We need a mount that holds an upright planetary gearbox on a base plate and lets the fitter set how deep its pinion meshes with a rack, by 2 mm either way. From the pinion's axis: the gearbox has a 60 mm flange with a 40 mm pilot and four M5 threads on a 52 mm circle, and its body further up is 60 mm square; the base plate has a 65 mm opening and four M6 threads on 44 x 74 mm, the 74 pointing toward the rack. The pinion works about 32 mm below the mount and pushes with up to 1,100 N along the rack and 400 N away from it. 200 a year, indoors.

Once the mesh is set, only friction holds it. Four M6 screws at about 5 kN each, with a friction of 0.15, hold 3,000 N. The pinion's two forces add up to 1,170 N, so plain slots are enough and no jacking screw is needed.

The part is a flat plate, 70 x 92 mm, cut by laser from 6.35 mm 6061. It covers the opening all round. The laser leaves stock in the pilot, which is then bored to 40 mm, because that hole centres the gearbox. A small chamfer on its upper edge leads the pilot in.

The four slots are 6.6 mm wide and 10.6 long and run toward the rack, which gives the 2 mm each way. Their screws' sockets stand clear of the gearbox's square body, so a key reaches them from above with the drive in place. The gearbox's own screws go in from below, with their heads inside the base plate's opening.

The model, in FreeCAD:

```python
"""Gearbox plate. Its slots set the pinion's mesh"""

import math
import FreeCAD as App
import Part
from FreeCAD import Vector

PLATE_6 = 6.35
CLEAR = {3: 3.4, 4: 4.5, 5: 5.5, 6: 6.6, 8: 9}
LEAD_IN = 0.4
GEARBOX_PILOT = 40
GEARBOX_CIRCLE = 52
GEAR_PLATE = (70, 92)
GEAR_PLATE_CORNER = 5
GEAR_PLATE_HOLES = (44, 74)
MESH_TRAVEL = 4


def grid(across, up, centre=(0, 0)):
    """The corners of a hole pattern; two points if one of its sizes is 0."""
    return sorted({(centre[0] + i * across / 2, centre[1] + j * up / 2) for i in (-1, 1) for j in (-1, 1)})


def bolt_circle(diameter, centre=(0, 0)):
    return grid(diameter / math.sqrt(2), diameter / math.sqrt(2), centre)


def slots(points, length, width, height):
    """Upright slots, long in y, from z = 0 to height."""
    r = width / 2
    h = length / 2 - r
    outline = Part.Wire([
        Part.LineSegment(Vector(r, -h, 0), Vector(r, h, 0)).toShape(),
        Part.Arc(Vector(r, h, 0), Vector(0, h + r, 0), Vector(-r, h, 0)).toShape(),
        Part.LineSegment(Vector(-r, h, 0), Vector(-r, -h, 0)).toShape(),
        Part.Arc(Vector(-r, -h, 0), Vector(0, -h - r, 0), Vector(r, -h, 0)).toShape(),
    ])
    slot = Part.Face(outline).extrude(Vector(0, 0, height))
    return [slot.translated(Vector(x, y, 0)) for x, y in points]


def holes(points, diameter, height):
    return [Part.makeCylinder(diameter / 2, height, Vector(x, y, 0)) for x, y in points]


width, length = GEAR_PLATE
plate = Part.makeBox(width, length, PLATE_6, Vector(-width / 2, -length / 2, 0))
corners = [e for e in plate.Edges if abs(e.CenterOfMass.z - PLATE_6 / 2) < 1e-6]
plate = plate.makeFillet(GEAR_PLATE_CORNER, corners)

plate = plate.cut(Part.makeCylinder(GEARBOX_PILOT / 2, PLATE_6))
pilot_rim = [
    e for e in plate.Edges
    if isinstance(e.Curve, Part.Circle)
    and abs(e.Curve.Radius - GEARBOX_PILOT / 2) < 1e-6
    and abs(e.BoundBox.ZMin - PLATE_6) < 1e-3
]
plate = plate.makeChamfer(LEAD_IN, pilot_rim)

plate = plate.cut(holes(bolt_circle(GEARBOX_CIRCLE), CLEAR[5], PLATE_6))
plate = plate.cut(slots(grid(*GEAR_PLATE_HOLES), CLEAR[6] + MESH_TRAVEL, CLEAR[6], PLATE_6))

result = plate
Part.show(result)
```
